This is the front half of a toy robot's torso; a back half meets it at a vertical seam. Heights are from the floor, x from the middle, in mm. 100,000 a year.
- Hips, height 84, on the seam: a 12 journal enters at x = ±28.7, and a 14.6 hub on it reaches in to x = ±14.6. Legs must not splay. They need all the room outside x = 28.7 below height 95.3.
- Shoulders, height 136.2: 10 journals between a flange at x = 27.7 and a 20.6 collar at 30.4, which flares into a 26.8 ball centred at x = 43.7. The back half holds them from below. A hand may be pulled with 70 N, up to 62 further out. A fork's 13.4 hub on each journal, x = 21 to 25.7, must not slide off inward.
- Neck: 32 by 20, flange top at 140.9. The head's rounded underside comes down round it to 143.8.
- A rocker, 7.4 high, on vertical 3 mm trunnions at x = 0, height 75. Its 2 mm rod runs out to both legs at that height, and swings 1.5 forward and back at x = ±28.7.
- A 2 mm cross rod at height 84, 10 behind the seam, must not come forward.
- Lens, 61 by 25, fitted from inside.
- The back half's screw tubes: (±32.6, 113), (±9.5, 69.2), mouths 2 behind the seam.

Nearly everything this shell holds lies on the seam, so half bearings that open to the seam suit it. One straight core then forms the whole inside. It is injection moulded in ABS, with 1.6 mm walls, 0.6° of draft on ribs and 0.4 mm radii at most rib roots.

The hip journal runs with 0.15 mm of play a side. In the 1.6 mm wall alone it could tilt by 0.3/1.6, about 11°. A second rib at x = 14.8 to 16.4 carries the hub and cuts that to about 1°.

A 2 mm rib sits between each shoulder's flange and collar. A shelf above the neck's flange keeps the head on, and two ribs hold the rocker's trunnions. Two fingers reach 9 mm past the seam to trap the cross rod.

Four screw bosses pass the seam by 3 mm. They enter the back half's tubes by 1 mm, which locates the halves. The lens opening widens inward by 1°, so the lens goes in from behind.

The model, in FreeCAD:

```python
"""Chest shell. The seam is on Z = 0 and the front faces +Z; Y is the height above the floor."""

import math
import FreeCAD as App
import Part
from FreeCAD import Vector


def pair(*points):
    return [(side * x, y) for x, y in points for side in (1, -1)]


def rect(x0, x1, y0, y1, *radius):
    return [(x, y, *radius) for x, y in ((x0, y0), (x1, y0), (x1, y1), (x0, y1))]


WALL = 1.6
DRAFT = 0.6  # degrees, on bosses and ribs
SKIN_DRAFT = 2  # degrees, where a skin leaves its parting line
SHUT_OFF = 4  # degrees, where a mould's halves shut on each other across a window
CORNER, ROOT = WALL / 2, WALL / 4  # radii in the inside corners between walls, and at the roots of ribs
RELIEF, BEVEL = 0.8, 0.6  # height of the raised panels, and half the width of their sloping edge
PLAY = 0.15  # a side, in moulded running fits
SCREW = 2.3
PILOT = 1.85
BOSS = 4.6
PIN = 2
HEAD_HALF = [(0, 230.5), (27, 225.7), (41, 216.5), (50, 201), (52, 186), (49.5, 169, 0.79), (39, 155, 0.8), (29.5, 149.3, 0.8), (15, 145, 0.79), (0, 143.8, 0.79)]
HEAD_CENTRE, HEAD_FULL = (0, 188), 0.76
HEAD_DEPTH = 40  # each way from the seam
NECK_X = 16
NECK_Z = 10
NECK_SHELF = 141  # underside of the torso's shelf
TORSO_HALF = [(0, 158), (18, 156), (29, 149.3), (32.5, 143), (37.6, 127), (38.6, 113, 0.86), (40.8, 96, 0.92), (39.5, 83, 0.92), (28.7, 71.9, 0.86), (16.8, 65.6), (0, 62.7)]
TORSO_CENTRE, TORSO_FULL = (0, 110), 0.8
TORSO_DEPTH = 29.3  # each way from the seam
CHEST_PLATE_HALF = [(10.8, 137.5, 4), (11.6, 162), (45, 162), (45, 114.5), (26, 108), (17.8, 106.2, 1), (14.9, 109.8, 1)]
WAIST_HALF = [(14.2, 108.4, 1), (17.3, 104.7, 1), (26.4, 106.6), (45, 113), (45, 105.5), (17.8, 99.1, 1), (13.5, 104, 2)]
HIP_FLARE = [(45, 104), (31.5, 94), (45, 94)]
HIP_PANEL = [(31, 90.5), (23, 87.3, 1), (21, 76.8, 1), (31, 73.8)]
CROTCH_HALF = [(13, 69.4, 1), (19.5, 60)]
NOTCH_X, NOTCH_Y = 28.7, 95.3
CHEST_LENS_HALF = [(0, 128.8, 20), (7.9, 130.3, 1.8), (10, 136.6, 2), (20.5, 139.7, 7), (26.5, 135.5, 9), (30.6, 127, 2.5), (26.5, 118.3, 9), (22, 115.2, 5), (0, 114.6, 60)]
TORSO_SCREWS, TORSO_MEETS = pair((32.6, 113), (9.5, 69.2)), 3
HIP_Y = 84
HIP_JOURNAL = 12
HIP_RIB, HIP_HUB = (14.8, 16.4), 14.6  # the second bearing, in which the hub on the hip journal turns
LINK_OFFSET = 10
ROCKER_Y, ROCKER_HUB, TRUNNION = 75, 7.4, 3
SHOULDER, BALL_R = (43.7, 136.2), 13.4
SHOULDER_COLLAR, SHOULDER_JOURNAL, SHOULDER_BEARING, GUSSET_RISE = 20.6, 10, (27.9, 29.9), 0.35
LEVER_X = NOTCH_X - WALL - 0.2
FORK_HUB_X = (21, 25.7)


def tan(degrees):
    return math.tan(math.radians(degrees))


def flip(points):
    """The outline on the other side of the Y axis."""
    return [(-p[0], *p[1:]) for p in reversed(points)]


def both(half):
    """The whole of a symmetric outline."""
    return half + [p for p in flip(half) if p[0]]


def around(points):
    """Each point of a closed outline with its two neighbours."""
    return zip(points[-1:] + points[:-1], points, points[1:] + points[:1])


def outward(points):
    """Gives the outward normal to a direction along the outline."""
    turn = math.copysign(1, sum(b[0] * c[1] - b[1] * c[0] for _, b, c in around(points)))
    return lambda way: Vector(way.y * turn, -way.x * turn, 0)


def outline_edges(points, z=0.0, grow=0.0):
    """The lines and arcs of an outline at height z, moved outward by grow."""
    normal, ends, edges = outward(points), [], []
    for (a, b, c), point in zip(around([Vector(p[0], p[1], z) for p in points]), points):
        u, v = (b - a).normalize(), (c - b).normalize()
        mitre = (normal(u) + normal(v)) * (1 / (1 + u.dot(v)))
        corner, convex = b + mitre * grow, math.copysign(1, normal(v).dot(u))
        radius = max(point[2] + grow * convex, 0.1) if len(point) > 2 else 0
        run = radius * math.tan(u.getAngle(v) / 2)
        middle = corner - (mitre - Vector(mitre).normalize()) * (radius * convex)
        ends.append((corner - u * run, middle, corner + v * run))
    for _, here, following in around(ends):
        if (here[2] - here[0]).Length > 1e-6:
            edges.append(Part.Arc(*here).toShape())
        edges.append(Part.LineSegment(here[2], following[0]).toShape())
    return edges


def outline(points, z=0.0, grow=0.0):
    return Part.Wire(outline_edges(points, z, grow))


def slab(points, z0, z1, draft, grow=0.0):
    """An outline drawn from z0 to z1; it widens on the way by the draft angle."""
    return Part.makeLoft([outline(points, z0, grow), outline(points, z1, grow + abs(z1 - z0) * tan(draft))], True, True)


def cross_rod(y, z, d, x0, x1):
    """A pin or hole along X."""
    return Part.makeCylinder(d / 2, abs(x1 - x0), Vector(max(x0, x1), y, z), Vector(-1, 0, 0))


def cross_slab(points, x0, x1):
    """An outline (y, z) drawn along X."""
    corners = [Vector(x0, y, z) for y, z in points]
    return Part.Face(Part.makePolygon(corners + corners[:1])).extrude(Vector(x1 - x0, 0, 0))


def sewn(faces):
    """The solid inside a closed set of faces."""
    skin = Part.makeCompound(faces)
    skin.sewShape()
    return Part.Solid(skin.Shells[0])


def patch(net):
    """A cubic patch over a net of 4 x 4 points."""
    surface = Part.BezierSurface()
    surface.increase(3, 3)
    for i, line in enumerate(net, 1):
        for j, point in enumerate(line, 1):
            surface.setPole(i, j, point)
    return surface.toShape()


def span(points):
    curve = Part.BezierCurve()
    curve.setPoles(points)
    return curve.toShape()


def dome(points, centre, height, full, flat=0.1, grow=0.0):
    """A smooth skin that rises from a curve through the points to a crown over centre.

    full: 0.55 gives an ellipse in section, 0.9 a rounded box; a third number at a point sets it there.
    flat: the share of the outline that stays flat on top.
    """
    spots, middle, normal = [Vector(p[0], p[1], 0) for p in points], Vector(centre[0], centre[1], 0), outward(points)
    ways = [((b - a).normalize() * (c - b).Length + (c - b).normalize() * (b - a).Length).normalize() for a, b, c in around(spots)]
    knots = [(s + normal(way) * grow, way, p[2] if len(p) > 2 else full) for s, way, p in zip(spots, ways, points)]
    top = Vector(0, 0, height + grow)
    lean = tan(SKIN_DRAFT) * height / min((s - middle).Length for s in spots)

    def meridian(spot, k):
        return [middle + (spot - middle) * f + top * h for f, h in ((1, 0), (1 - lean * k, k), (flat + (1 - flat) * k, 1), (flat, 1))]

    nets = []
    for _, (a, u, j), (b, v, k) in around(knots):
        third = (b - a).Length / 3
        nets.append([meridian(a, j), meridian(a + u * third, j), meridian(b - v * third, k), meridian(b, k)])
    rims = [Part.Face(Part.Wire([span([line[i] for line in net]) for net in nets])) for i in (3, 0)]
    return sewn([patch(net) for net in nets] + rims)


def one(shape):
    """The solids of a boolean's result, as one shape."""
    solids = shape.Solids
    return solids[0] if len(solids) == 1 else Part.makeCompound(solids)


def height_of(skin, x, y):
    line = Part.makeLine(Vector(x, y, -1), Vector(x, y, 100))
    return max((vertex.Z for vertex in skin.common(line).Vertexes), default=0)


def bevelled(points, skin, rise, bevel=BEVEL, flank=0.6):
    """A block over an outline. Its sides slope from the skin to rise above it, down to a share (flank) of its height."""
    crown = max(corner.Z for corner in skin.Vertexes)

    def level(p):
        return max(height_of(skin, p.x, p.y), flank * crown)

    def ring(grow, height):
        lines, splines = [], []
        for edge in outline_edges(points, 0, grow):
            n = 2 + int(edge.Length / 3)
            first, reach = edge.FirstParameter, edge.LastParameter - edge.FirstParameter
            line = [edge.valueAt(first + reach * k / n) for k in range(n)]
            lines.append([Vector(p.x, p.y, height(p)) for p in line])
        for line, following in zip(lines, lines[1:] + lines[:1]):
            curve = Part.BSplineCurve()
            curve.interpolate(Points=line + following[:1], Parameters=[float(k) for k in range(len(line) + 1)])
            splines.append(curve.toShape())
        return splines

    draft = 0.3
    rings = [ring(bevel + draft, lambda p: -2), ring(bevel, lambda p: level(p) - 0.4),
             ring(-bevel, lambda p: level(p) + rise + 0.4), ring(-bevel - draft, lambda p: crown + 5)]
    sides = [Part.makeRuledSurface(a, b) for low, high in zip(rings, rings[1:]) for a, b in zip(low, high)]
    return sewn(sides + [Part.Face(Part.Wire(rings[0])), Part.Face(Part.Wire(rings[-1]))])


def within(skin, features):
    """Bosses and ribs, cut off where they leave the skin; they may reach past the parting face."""
    above = Part.makeBox(600, 600, 300, Vector(-300, -300, 0))
    return features[0].multiFuse(features[1:]).cut(above.cut(skin))


def corners(room):
    """A hollow's sharp outside edges, all but those on the parting face."""
    found = []
    for edge in room.Edges:
        middle = edge.valueAt((edge.FirstParameter + edge.LastParameter) / 2)
        faces = room.ancestorsOfType(edge, Part.Face)
        if len(faces) == 2 and abs(middle.z) > 0.001:
            a, b = [face.normalAt(*face.Surface.parameter(middle)).normalize() for face in faces]
            # just beside an outside edge there is no material
            if math.degrees(a.getAngle(b)) > 15 and not room.isInside(middle + (a - b) * 0.01, 1e-6, True):
                found.append(edge)
    return found


def rounded(room, radius):
    """A hollow with its edges rounded, all but those on the parting face."""
    return one(room.makeFillet(radius, corners(room)))


def boss(at, tip, root=50):
    length = root - tip
    return Part.makeCone(BOSS / 2, BOSS / 2 + length * tan(DRAFT), length, Vector(at[0], at[1], tip))


def pilot(at, tip, depth):
    """A boss's pilot hole with its lead-in."""
    profile = [(0, -1), (SCREW / 2, -1), (SCREW / 2, 0), (PILOT / 2, 0.3), (PILOT / 2 - depth * tan(DRAFT), depth), (0, depth), (0, -1)]
    face = Part.Face(Part.makePolygon([Vector(at[0] + r, at[1], tip + z) for r, z in profile]))
    return face.revolve(Vector(at[0], at[1], 0), Vector(0, 0, 1), 360)


def torso_skin(grow=0.0):
    return dome(both(TORSO_HALF), TORSO_CENTRE, TORSO_DEPTH, TORSO_FULL, grow=grow)


def hip_notches(grow=0.0):
    notch = rect(NOTCH_X, 60, 40, NOTCH_Y, 0.8)
    return [slab(points, -1, 40, DRAFT, grow) for points in (notch, flip(notch))]


def torso_room(inset=WALL):
    return one(torso_skin(-inset).cut(hip_notches(inset)))


def shoulder_sockets():
    """The room in which each shoulder swings. It follows the ball's cone, and is the outer of its two bearings."""
    x, r = SHOULDER_BEARING[1], SHOULDER_COLLAR / 2 + GUSSET_RISE
    slope = math.asin((BALL_R + GUSSET_RISE) / math.hypot(SHOULDER[0] - x, r)) - math.atan2(r, SHOULDER[0] - x)
    socket = Part.makeCone(r + PLAY + (SHOULDER[0] - x) * math.tan(slope), r + PLAY + 0.1, SHOULDER[0] - x - 0.3,
                           Vector(SHOULDER[0], SHOULDER[1], 0), Vector(-1, 0, 0))
    return [socket, socket.mirror(Vector(0, 0, 0), Vector(1, 0, 0))]


def hip_openings(inner=False):
    """The half bearings and slots in the walls of the hip notches, or in the ribs further in."""
    hub = HIP_HUB - 2 * (LEVER_X - HIP_RIB[1]) * tan(DRAFT)
    d, near, far = (hub, HIP_RIB[0] - 0.5, HIP_RIB[1] + 0.5) if inner else (HIP_JOURNAL, NOTCH_X - 3, NOTCH_X + 1)
    (y0, y1), top, draft = ((ROCKER_Y - 1.3, HIP_Y), 2.4, DRAFT) if inner else ((ROCKER_Y - 1.3, ROCKER_Y + 1.3), 3.2, SHUT_OFF)
    cuts = []
    for x in ((near, far), (-far, -near)):
        cuts.append(cross_rod(HIP_Y, 0, d + 2 * PLAY, *x))
        cuts.append(cross_slab([(y0 - (top + 1) * tan(draft), -1), (y0, top), (y1, top), (y1 + (top + 1) * tan(draft), -1)], *x))
    return cuts


def torso_outside():
    skin = torso_skin()
    sides = [HIP_FLARE, HIP_PANEL]
    outlines = [both(CHEST_PLATE_HALF), both(WAIST_HALF), both(CROTCH_HALF), *sides, *map(flip, sides)]
    blocks = [bevelled(points, skin, RELIEF) for points in outlines]
    panels = torso_skin(RELIEF).common(blocks[0].multiFuse(blocks[1:]))
    return one(skin.fuse(panels).removeSplitter().cut(hip_notches()))


def ribbed(room, outlines):
    """A hollow with ribs left standing in it, and a fillet at their roots."""
    return rounded(one(room.cut([slab(points, 0, 35, DRAFT) for points in outlines])), ROOT)


def lower_ribs():
    """The ribs that are the inner bearings of the hips, and those of the rocker."""
    hip = rect(*HIP_RIB, 60, HIP_Y + HIP_HUB / 2 + 2, 0.6)
    rocker = [rect(-4, 4, y, y + 1.3) for y in (ROCKER_Y - ROCKER_HUB / 2 - 0.2 - 1.3, ROCKER_Y + ROCKER_HUB / 2 + 0.2)]
    return [hip, flip(hip), *rocker]


def upper_ribs():
    """The neck's shelf, whose ends keep the forks on, and the shoulders' bearings."""
    shoulder = rect(*SHOULDER_BEARING, SHOULDER[1] + 0.8, 146)
    return [rect(0.3 - FORK_HUB_X[0], FORK_HUB_X[0] - 0.3, NECK_SHELF + 0.1, NECK_SHELF + 1.4, 0.6), shoulder, flip(shoulder)]


def torso_seats():
    neck = slab(rect(-NECK_X, NECK_X, NECK_SHELF - 1, NECK_SHELF + 3), NECK_Z + PLAY, -1, DRAFT, 0.05)
    trunnion = Part.makeCylinder(TRUNNION / 2 + 0.1, 14, Vector(0, ROCKER_Y + 7, 0), Vector(0, -1, 0))
    return [neck, trunnion, *[cross_rod(SHOULDER[1], 0, SHOULDER_JOURNAL + 2 * PLAY, side * 26, side * 31) for side in (1, -1)]]


fingers = [slab(rect(x - 0.6, x + 0.6, HIP_Y - 2, HIP_Y + 2), PIN / 2 + 0.05 - LINK_OFFSET, 35, DRAFT) for x in (-9, 9)]  # they hold the cross rod
bosses = [boss(at, -TORSO_MEETS) for at in TORSO_SCREWS]
head = dome(both(HEAD_HALF), HEAD_CENTRE, HEAD_DEPTH, HEAD_FULL, grow=0.2)
lens = slab(both(CHEST_LENS_HALF), 35, 10, 1, -0.02).cut(torso_skin(-WALL - 0.1))

shell = torso_outside().cut(ribbed(rounded(torso_room(), CORNER), lower_ribs() + upper_ribs()))
shell = shell.fuse(within(torso_room(WALL / 2), fingers + bosses)).removeSplitter()
shell = shell.cut(head)
shell = shell.cut([*shoulder_sockets(), *hip_openings(), *hip_openings(True), *torso_seats()])
shell = shell.cut(lens)
shell = shell.cut([pilot(at, -TORSO_MEETS, 14) for at in TORSO_SCREWS])

result = one(shell)
Part.show(result)
```
